One of four arms that carry a quadcopter's motors; 100,000 of this one a year. Datum: floor under the rotor centre, x left, y rearward, z up, mm.

- Motor: can 8.5 x 20, axis (50.5, -50.5), underside z 16.2. Keep it bare above z 26.2 for a guard. Thrust 0.31 N, torque 2.1 mN·m. Worn motors must push out by hand tool.
- Two 0.7 mm leads run from the can's underside to the board near (10, -15).
- Chassis, underside z 6: a 1.4 mm screw from below at (19.9, -23.3), round a 2.9 spigot 0.7 deep; another from above at (24.1, -0.2), through a side lug with a 3.1 recess 0.7 deep in its underside.
- Chassis side wall, 1 thick near x 19, slotted from y -11.95 to -18.65. Behind it the chassis's deck, underside z 9.3, is slotted from y -10.9 to -19.7.
- Rubber foot, 3.4 mm stem, under the corner screw.
- Knocks: 10 N at the motor; 0.86 J in a fall.
- Propeller wash must pass. Assemblers must recognise the arm for a clockwise propeller.

A 10 N knock acts some 45 mm from the body, so depth matters more than bulk. I use a truss: a spine about 3.4 x 3.3 mm above, two chords of about 1.8 x 2.6 mm below, and four struts between. It is stiff and lets the wash through. Glass-filled nylon adds stiffness, and every member is drafted for a straight pull.

The pod grips the lower 10 mm of the can. Three ribs, 8.36 mm across, squeeze it, and a slit, 1.9 mm wide at the rim and about 1.6 mm lower down, lets the pod spring open like a collet. Three ledges stop the can but leave room to push it out from below.

The leads climb the slit and run in a channel under the spine, pinched by nibs 1.3 mm apart. They drop inside the hollow foot, whose wings hook behind the chassis wall. The corner boss takes spigot, screw and rubber foot in one line. One pip under a chord marks the clockwise arm.

The part in FreeCAD (millimetres):

```python
"""Front left arm."""

import math

import FreeCAD as App
import Part
from FreeCAD import Vector

WALL = 1.0
DRAFT = 0.6  # truss members, foot, channel and pilot hole, degrees
PLAY = 0.1
PILOT_D, CLEAR_D, HEAD_ROOM_D = 1.1, 1.6, 3.1
ROTOR = 50.5  # from the middle, in x and in y
MOTOR_D, MOTOR_L, MOTOR_TOP = 8.5, 20, 36.2
CLOCKWISE_PIPS = 1
PIP_R = 0.5
PIP_H = 0.2
PIP_PITCH = 1.2
GUARD_Z = 26.2
BELLY_Z = 0.8
SPLIT_Z = 6.0  # the chassis's underside
DECK_UNDER, DECK_Z = 9.3, 10.2
BODY_HALF, BODY_FLARE = 18.8, 0.018  # half width at y = 0, and its growth toward the nose
TRUSS_Z, TRUSS_SLOPE = 13.3, 0.38  # the chords' underside at the motor's axis, and its rise along x
CHORD_W, CHORD_H, STRUT_T, STRUT_FOOT_W, STRUT_TOP_W, STRUT_BLEND = 1.8, 2.6, 1.6, 3.7, 2.9, 1.0
SPINE_ANGLE, SPINE_W, SPINE_H, CHANNEL_W = 49, 3.4, 3.3, 1.75
SPINE_TIP_Z, SPINE_FALL = 26.3, {1: 0.155, -1: 0.24}  # its top at the motor's axis, and its fall toward the body
SPINE_WINDOW_AT, SPINE_WINDOW_L, SPINE_WINDOW_R = 45.7, 3.2, 0.6
SPINE_FLARE_AT, SPINE_FLARE_W = 8.6, 4.8  # where it begins to widen into the pod, and its width at the bore
STRUTS = {  # chord, x of the foot, distance of the top from the motor's axis
    1: [("side", 33.6, 31.7), ("side", 46.2, 18.2), ("corner", 24.7, 30.3), ("corner", 37.2, 17.8)],
    -1: [("side", 33.6, 32.2), ("side", 48.8, 15.2), ("corner", 24.6, 31.6), ("corner", 39.4, 15.0)]}
POD_D, POD_FLARE, POD_SLIT_END, POD_FIN_AT = 11.1, 1.6, 8.6, 7.1
POD_BORE_D, POD_RIBS, POD_RIB_W = 8.36, (80, 180, 280), 1.0  # over the ribs, by their angle from the slit; the 8.5 mm can slides at about 40 N
POD_LEDGE_D, POD_LEDGE_W = 6.6, 1.6
ARM_PIPS_AT = 40  # along x, under the side chord
FOOT_X, FOOT_Y0, FOOT_Y1, FOOT_WING, FOOT_TOE = 15.3, 12.3, 18.3, 1.2, 2.8
NIBS_AT, NIB_D, NIB_GAP = (12, 24, 38), 1.0, 1.3  # they pinch the two 0.7 mm leads
CORNER = {1: (18.8, 29.0), -1: (19.9, -23.3)}
CORNER_D = 5.4
CORNER_SEAT_Z = 3.8
STUD_X = 24.1
LUG_Y = 3.8
STUD_PITCH = 8
HORN_X = 29.3
CHORD_ROOT_X = 26.6
GUSSET_X = 35
SIDE_BOSS_D, SIDE_BOSS_Z, SPIGOT_D, SPIGOT_H = 4.4, 2.2, 2.9, 0.7
LEAD_Y = (FOOT_Y0 + FOOT_Y1) / 2
SIDES = (1, -1)


def level(z):
    return Vector(0, 0, z)


def lean(tall, taper=DRAFT):
    """How far a drafted side comes in over its height."""
    return tall * math.tan(math.radians(taper))


def anticlockwise(points):
    area = sum(a[0] * b[1] - a[1] * b[0] for a, b in zip(points, [*points[1:], points[0]]))
    return points if area > 0 else points[::-1]


def oblong(x0, x1, y0, y1):
    return [(x0, y0), (x1, y0), (x1, y1), (x0, y1)]


def inward(corners):
    """The inward normal of each side of an anticlockwise outline."""
    normals = []
    for a, b in zip(corners, corners[1:] + corners[:1]):
        side = (b - a) / (b - a).Length
        normals.append(Vector(-side.y, side.x, 0))
    return normals


def miter(corner, before, after, inset):
    return corner + (before + after) * (inset / (1 + before.dot(after)))


def drafted(points, z, tall, taper=DRAFT):
    """A prism that stands on an outline and narrows upward; a cone rounds each re-entrant corner."""
    corners = [Vector(x, y, z) for x, y in anticlockwise(points)]
    normals = inward(corners)
    inset = lean(tall, taper)
    tips = []
    for i, corner in enumerate(corners):
        before, after = normals[i - 1], normals[i]
        over = corner + level(tall)
        if before.cross(after).z > 0:
            tips.append([miter(over, before, after, inset)])
        else:
            middle = (before + after) / (before + after).Length
            tips.append([over + n * inset for n in (before, middle, after)])
    faces = [Part.Face(Part.makePolygon(corners + corners[:1]))]
    rim = []
    for i, corner in enumerate(corners):
        j = (i + 1) % len(corners)
        if len(tips[i]) == 3:
            rim.append(Part.Arc(*tips[i]).toShape())
            turn = math.degrees(normals[i].getAngle(normals[i - 1]))
            faces.append(Part.makeLine(corner, tips[i][-1]).revolve(corner, Vector(0, 0, 1), turn))
        rim.append(Part.makeLine(tips[i][-1], tips[j][0]))
        faces.append(Part.Face(Part.makePolygon([corner, corners[j], tips[j][0], tips[i][-1], corner])))
    faces.append(Part.Face(Part.Wire(rim)))
    return Part.Solid(Part.Shell(faces))


def plane(origin, normal):
    return origin, normal / normal.Length


def lifted(at, rise):
    return at[0] + level(rise), at[1]


def facet(a, b, c, inside):
    """The plane through three corners, facing away from a point inside."""
    a = Vector(*a)
    normal = (Vector(*b) - a).cross(Vector(*c) - a)
    return plane(a, normal if normal.dot(a - Vector(*inside)) > 0 else normal * -1)


def height(at, x, y):
    o, n = at
    return o.z - (n.x * (x - o.x) + n.y * (y - o.y)) / n.z


def cut_off(shape, origin, way):
    """Take off all that lies past a plane, in the direction of way."""
    block = Part.makeBox(200, 200, 100, Vector(-100, -100, 0))
    block.Placement = App.Placement(origin, App.Rotation(Vector(0, 0, 1), way))
    return shape.cut(block)


def keep_bottom(shape, at):
    return cut_off(shape, at[0], at[1])


def keep_top(shape, at):
    return cut_off(shape, at[0], at[1] * -1)


def bar(points, top, depth):
    """A sloping truss member: its outline seen from above, drafted, between its top plane and depth under it."""
    heights = [height(top, *p) for p in points]
    member = drafted(points, min(heights) - depth - 1, max(heights) - min(heights) + depth + 2)
    return keep_top(keep_bottom(member, top), lifted(top, -depth))


def half_width(y):
    return BODY_HALF - BODY_FLARE * y


TRUSS = plane(Vector(ROTOR, 0, TRUSS_Z), Vector(-TRUSS_SLOPE, 0, 1))


def motor_axis(end):
    return Vector(ROTOR, end * ROTOR, 0)


def spine_way(end):
    """From the motor toward the body."""
    return Vector(-math.cos(math.radians(SPINE_ANGLE)), -end * math.sin(math.radians(SPINE_ANGLE)), 0)


def on_spine(end, along, across=0):
    """A point of the spine seen from above; across is positive toward the corner chord."""
    way = spine_way(end)
    point = motor_axis(end) + way * along + Vector(way.y, -way.x, 0) * (end * across)
    return point.x, point.y


def spine_top(end, under=0):
    return plane(Vector(ROTOR, end * ROTOR, SPINE_TIP_Z - under), spine_way(end) * SPINE_FALL[end] + Vector(0, 0, 1))


def spine_outline(end, width, start, inner_x):
    """A strip from the pod that widens into the foot."""
    margin = (SPINE_W - width) / 2
    edges = []
    for across, y in ((width / 2, FOOT_Y1 - margin), (-width / 2, FOOT_Y0 + margin)):
        along = (abs(on_spine(end, 0, across)[1]) - y) / math.sin(math.radians(SPINE_ANGLE))
        edges.append([on_spine(end, start, across), on_spine(end, along, across), (inner_x, end * y)])
    return edges[0] + edges[1][::-1]


def chord(end, which):
    """Root, direction, outward normal and length of a lower chord, which meets the pod as a tangent."""
    root = Vector(*CORNER[end], 0) if which == "corner" else Vector(CHORD_ROOT_X, LUG_Y + end * STUD_PITCH / 2, 0)
    hand = end if which == "corner" else -end
    reach, offset = motor_axis(end) - root, (POD_D - CHORD_W) / 2
    length = (reach.Length ** 2 - offset ** 2) ** 0.5
    way = reach * length + Vector(-reach.y, reach.x, 0) * (hand * offset)
    way = way / way.Length
    return root, way, Vector(-way.y, way.x, 0) * hand, length


def chord_edge(end, which, x, across):
    root, way, out, _ = chord(end, which)
    start = root + out * across
    point = start + way * ((x - start.x) / way.x)
    return point.x, point.y


def chord_bar(end, which):
    root, way, out, length = chord(end, which)
    start = 2
    ends = [root + way * along + out * (across * (CHORD_W + 0.15) / 2) for along, across in ((start, 1), (length, 1), (length, -1), (start, -1))]
    return bar([(p.x, p.y) for p in ends], lifted(TRUSS, CHORD_H), CHORD_H)


def strut_bar(end, which, foot_x, along):
    _, way, out, _ = chord(end, which)
    hand = 1 if which == "corner" else -1
    foot = Vector(*chord_edge(end, which, foot_x, 0), 0) + out * (CHORD_W / 2 - 0.15)
    feet = [foot + way * (k * STRUT_FOOT_W / 2) for k in (-1, 1)]
    head = on_spine(end, along, hand * SPINE_W / 2)
    top = facet(*[(p.x, p.y, height(TRUSS, p.x, p.y) + CHORD_H) for p in feet], (*head, height(spine_top(end, 0.3), *head)), inside=(*head, 0))
    near, far = along - STRUT_TOP_W / 2, along + STRUT_TOP_W / 2
    heads = [on_spine(end, s, hand * (SPINE_W / 2 + k)) for s, k in ((near - STRUT_BLEND, 0), (near - STRUT_BLEND, -0.4), (far, -0.4))]
    blend = Vector(*on_spine(end, near, hand * SPINE_W / 2), 0)
    blend = blend + (feet[1] - blend) * (STRUT_BLEND / (feet[1] - blend).Length)
    return bar([(p.x, p.y) for p in (*feet, blend)] + heads, top, STRUT_T / top[1].z)


def along_spine(end, z):
    """A level frame whose x runs from the motor's axis along the spine."""
    return App.Placement(Vector(ROTOR, end * ROTOR, z), App.Rotation(Vector(1, 0, 0), spine_way(end))).toMatrix()


def around(box):
    """Copies of a box at the angles of the pod's ribs."""
    return [box.rotated(Vector(0, 0, 0), Vector(0, 0, 1), angle) for angle in POD_RIBS]


def motor_seat(end):
    """The room for the motor: a drafted bore with three ribs and a lead-in."""
    depth = GUARD_Z - (MOTOR_TOP - MOTOR_L)
    seat = Part.makeCone(MOTOR_D / 2 + 0.03, MOTOR_D / 2 + 0.13, depth, level(-depth))
    for rib in around(Part.makeBox(1, POD_RIB_W, depth, Vector(MOTOR_D / 2 - 0.5, -POD_RIB_W / 2, -depth))):
        seat = seat.cut(rib)
    seat = seat.fuse(Part.makeCylinder(POD_BORE_D / 2, depth, level(-depth)))
    seat = seat.fuse(Part.makeCone(POD_BORE_D / 2 - 0.1, MOTOR_D / 2 + 0.3, 0.7, level(-0.7)))
    return seat.removeSplitter().transformed(along_spine(end, GUARD_Z))


def pod_slit(end):
    """It opens the pod right up to its rim and runs on into the spine, so that the pod springs open like a collet."""
    width, depth = CHANNEL_W + 0.15, SPINE_H + WALL
    x0, x1 = width / 2, POD_SLIT_END - width / 2
    slots = []
    for r, z in ((width / 2, 0), (width / 2 - lean(depth), -depth)):
        slots.append(Part.Wire([
            Part.LineSegment(Vector(x0, -r, z), Vector(x1, -r, z)).toShape(),
            Part.Arc(Vector(x1, -r, z), Vector(x1 + r, 0, z), Vector(x1, r, z)).toShape(),
            Part.LineSegment(Vector(x1, r, z), Vector(x0, r, z)).toShape(),
            Part.Arc(Vector(x0, r, z), Vector(x0 - r, 0, z), Vector(x0, -r, z)).toShape()]))
    return Part.makeLoft(slots, True, True).transformed(along_spine(end, GUARD_Z))


def gusset(end):
    """It deepens the side chord where that passes under the lug."""
    y, top = LUG_Y + end * STUD_PITCH / 2, DECK_UNDER
    edges = [chord_edge(end, "side", x, k * (CHORD_W / 2 - 0.03)) for x, k in ((CHORD_ROOT_X, 1), (GUSSET_X, 1), (GUSSET_X, -1), (CHORD_ROOT_X, -1))]
    points = anticlockwise(edges + [(STUD_X, y + end * 1.5), (STUD_X, y - end * 1.5)])
    depth = top - SIDE_BOSS_Z - 0.2
    upper = [Vector(px, py, top) for px, py in points]
    normals = inward(upper)
    lower = [miter(p, normals[i - 1], normals[i], lean(depth)) - level(depth) for i, p in enumerate(upper)]
    web = Part.makeLoft([Part.makePolygon(ring + ring[:1]) for ring in (upper, lower)], True, True)
    web = keep_bottom(web, lifted(TRUSS, CHORD_H - PLAY))
    tip = [(GUSSET_X, y, height(TRUSS, GUSSET_X, y) + PLAY) for y in (0, 1)]
    return keep_top(web, facet(*tip, (HORN_X - 1, 0, SIDE_BOSS_Z), inside=(GUSSET_X, 0, 0)))


def channel(end):
    """The leads' way under the spine, which also slits the pod and hollows the foot."""
    return bar(spine_outline(end, CHANNEL_W + 0.3, 2, FOOT_X - 1), spine_top(end, WALL), 14)


end = -1
pips = CLOCKWISE_PIPS

stud, corner = Vector(STUD_X, LUG_Y + end * STUD_PITCH / 2, 0), Vector(*CORNER[end], 0)
wall_x = half_width(end * LEAD_Y)
ledge_z = MOTOR_TOP - MOTOR_L

# Truss: two chords, four struts and the spine
lap = drafted(oblong(STUD_X - 1, HORN_X + 0.15, LUG_Y, LUG_Y + end * 12), SPLIT_Z, 4, taper=0)  # it laps under the lug
part = chord_bar(end, "side").cut(lap)
members = [chord_bar(end, "corner")]
for strut in STRUTS[end]:
    members.append(strut_bar(end, *strut))
members.append(bar(spine_outline(end, SPINE_W + 0.15, MOTOR_D / 2, FOOT_X), spine_top(end), SPINE_H))
members.append(bar([on_spine(end, along, hand * width / 2) for along, width, hand in (
    (MOTOR_D / 2, SPINE_FLARE_W, 1), (SPINE_FLARE_AT, SPINE_W, 1), (SPINE_FLARE_AT, SPINE_W, -1), (MOTOR_D / 2, SPINE_FLARE_W, -1))], spine_top(end), SPINE_H))
# Two ribs on the pod, between which the leads climb
members.append(drafted([on_spine(end, *p) for p in ((4, 2.9), (POD_FIN_AT, 2.35), (POD_FIN_AT, -2.35), (4, -2.9))], DECK_UNDER, 17, taper=1.5))
# Foot that keys into the chassis: its wings hook behind the side wall, its toes bear under the deck
members.append(drafted(oblong(FOOT_X - 0.05, wall_x, end * (FOOT_Y0 - 0.2), end * (FOOT_Y1 + 0.2)), SPLIT_Z, 16))
for reach, tall in ((FOOT_WING, 16), (FOOT_TOE, DECK_UNDER - SPLIT_Z - 0.15)):
    members.append(drafted(oblong(FOOT_X + 0.3, wall_x - WALL - 0.45, end * (FOOT_Y0 - reach), end * (FOOT_Y1 + reach)), SPLIT_Z, tall))
part = keep_bottom(part.multiFuse(members), spine_top(end))

# Motor pod, which flares toward the chords
pod = Part.makeCone(POD_D / 2 + 0.2, POD_D / 2, GUARD_Z - DECK_UNDER)
flare = Part.makeCone(POD_D / 2 - 0.3, POD_D / 2 - POD_FLARE - 0.2, 13, Vector(POD_FLARE, 0, 0))
part = part.multiFuse([s.transformed(along_spine(end, DECK_UNDER)) for s in (pod, flare)])
part = keep_top(part, TRUSS)
part = part.cut(motor_seat(end))
ledges = Part.makeCylinder(MOTOR_D / 2 + 0.03, WALL, level(-WALL))  # three ledges stop the can
for ledge in around(Part.makeBox(2, POD_LEDGE_W, WALL, Vector(POD_LEDGE_D / 2, -POD_LEDGE_W / 2, -WALL))):
    ledges = ledges.cut(ledge)
part = part.cut(ledges.transformed(along_spine(end, ledge_z)))
part = part.cut(Part.makeCone(MOTOR_D / 2 + 0.13, MOTOR_D / 2 + 0.03, 7, level(-7)).transformed(along_spine(end, ledge_z - WALL)))

# Cable channel under the spine, with nibs that hold the leads
part = part.cut(channel(end))
part = part.cut(pod_slit(end))
nibs = []
for along in NIBS_AT:
    nib_z = height(spine_top(end, WALL / 2), *on_spine(end, along))
    for hand in SIDES:
        nib = Part.makeCone(NIB_D / 2 - lean(SPINE_H), NIB_D / 2, SPINE_H, Vector(along, hand * (NIB_GAP + NIB_D) / 2, -SPINE_H))
        nibs.append(keep_top(nib.transformed(along_spine(end, nib_z)), spine_top(end, SPINE_H - 0.2)))
part = part.multiFuse(nibs)
window = Part.makeBox(SPINE_WINDOW_L, CHANNEL_W, 15, Vector(SPINE_WINDOW_AT, -CHANNEL_W / 2, 0))
window = window.makeFillet(SPINE_WINDOW_R, [e for e in window.Edges if e.BoundBox.ZLength > 14])
part = part.cut(window.transformed(along_spine(end, DECK_Z)))

# Corner boss, which takes the chassis's spigot, a screw from below and a landing pad
part = part.fuse(Part.makeCone(CORNER_D / 2 + 0.05, CORNER_D / 2 - 0.05, SPLIT_Z - BELLY_Z, corner + level(BELLY_Z)))
part = part.cut(Part.makeCylinder(HEAD_ROOM_D / 2, CORNER_SEAT_Z - BELLY_Z, corner + level(BELLY_Z)))
part = part.cut(Part.makeCylinder(CLEAR_D / 2, SPLIT_Z, corner + level(BELLY_Z)))
part = part.cut(Part.makeCylinder((SPIGOT_D + 0.3) / 2, SPIGOT_H, corner + level(SPLIT_Z - SPIGOT_H)))

# Gusset under the side lug, with its boss and spigot
part = part.fuse(gusset(end).cut(lap))
part = part.fuse(Part.makeCone(SIDE_BOSS_D / 2 - 0.1, SIDE_BOSS_D / 2, SPLIT_Z - SIDE_BOSS_Z, stud + level(SIDE_BOSS_Z)))
part = part.fuse(Part.makeCone(SPIGOT_D / 2, SPIGOT_D / 2 - 0.1, SPIGOT_H, stud + level(SPLIT_Z)))
pilot_r, pilot_l = (PILOT_D + 0.04) / 2, SPLIT_Z + SPIGOT_H - SIDE_BOSS_Z
part = part.cut(Part.makeCone(pilot_r - lean(pilot_l), pilot_r, pilot_l, stud + level(SIDE_BOSS_Z)))

first, way = Vector(*chord_edge(end, "side", ARM_PIPS_AT, 0), 0), chord(end, "side")[1]
pip_plane = (TRUSS[0] + TRUSS[1] * (PIP_R - PIP_H), TRUSS[1])
for n in range(pips):
    p = first + way * (n * PIP_PITCH)
    part = part.fuse(Part.makeSphere(PIP_R, Vector(p.x, p.y, height(pip_plane, p.x, p.y))))

result = part.removeSplitter()
Part.show(result)
```
